The rotor core of a servo motor is built from identical sheets and carries two rows of ten surface magnets. 480,000 sheets a year.

- Shaft: knurled seat, 22.08 mm across
- Each row: 24 mm long, its sheets locked to one another before pressing on
- Magnets: inner radius 22.54 mm, each spans 32.4 degrees, 2.6 mm thick at the edges; they are bonded with 0.04 mm of glue and must be spaced evenly while it cures
- The rows are turned by 3 degrees to each other
- End rings have ten 4 mm holes at radius 17, which can take anything that stands out of the last sheet by up to 1 mm
- Flux in the core is nearly steady; speed up to 6,000 rpm, torque up to 9.54 N m

Because the magnets turn with the core, its flux hardly changes and thin silicon steel would gain little. Sheets of DC01, 1 mm thick, do the job, and 24 of them make a row. A progressive die makes them.

The sheet is 45 mm across, which leaves the 0.04 mm for glue. Ten ribs, 1.2 mm wide and 0.8 mm high, stand in the 1.4 mm gaps between magnets and space them. They stay well below the magnets' 2.6 mm edges, so they bridge little flux.

Five half-sheared pegs of 3 mm at radius 17 lock each sheet to the next. They stand out 0.5 mm and fit the end ring's holes. The other face is flat but for the pits, so two rows can meet back to back at any angle, including 3 degrees. The 22 mm bore is a press fit of 0.08 mm on the knurl.

The part in FreeCAD (millimetres):

```python
"""Rotor lamination."""

import FreeCAD as App
import Part
from FreeCAD import Vector

PEG_PRESS = 0.02
CORE_BORE = 22
POLES = 10
CORE_D = 45
ROTOR_SHEET = 1
CORE_RIB_W = 1.2
CORE_RIB_H = 0.8
ROTOR_PEG_D, ROTOR_PEG_R, ROTOR_PEGS = 3, 17, 5
Z = Vector(0, 0, 1)


def core_rib():
    """A rib between two magnets, along x."""
    foot, top = CORE_D / 2 - 1, CORE_D / 2 + CORE_RIB_H
    rib = Part.makeBox(top - foot, CORE_RIB_W, ROTOR_SHEET, Vector(foot, -CORE_RIB_W / 2, 0))
    corners = [e for e in rib.Edges
               if e.BoundBox.XMin > CORE_D / 2 and e.BoundBox.ZLength > ROTOR_SHEET / 2]
    return rib.makeFillet(0.4, corners)


peg = ROTOR_SHEET / 2

core = Part.makeCylinder(CORE_D / 2, ROTOR_SHEET)
core = core.cut(Part.makeCylinder(CORE_BORE / 2, ROTOR_SHEET))
rib = core_rib()
core = core.multiFuse([rib.rotated(Vector(), Z, i * 360 / POLES) for i in range(POLES)])
core = core.removeSplitter().rotated(Vector(), Z, 180 / POLES)

pegs, sockets = [], []
for i in range(ROTOR_PEGS):
    pos = App.Rotation(Z, i * 360 / ROTOR_PEGS).multVec(Vector(ROTOR_PEG_R, 0, 0))
    pegs.append(Part.makeCylinder(ROTOR_PEG_D / 2, peg, pos + Vector(0, 0, ROTOR_SHEET)))
    sockets.append(Part.makeCylinder((ROTOR_PEG_D - PEG_PRESS) / 2, peg, pos))

result = core.multiFuse(pegs).removeSplitter().cut(sockets)
Part.show(result)
```
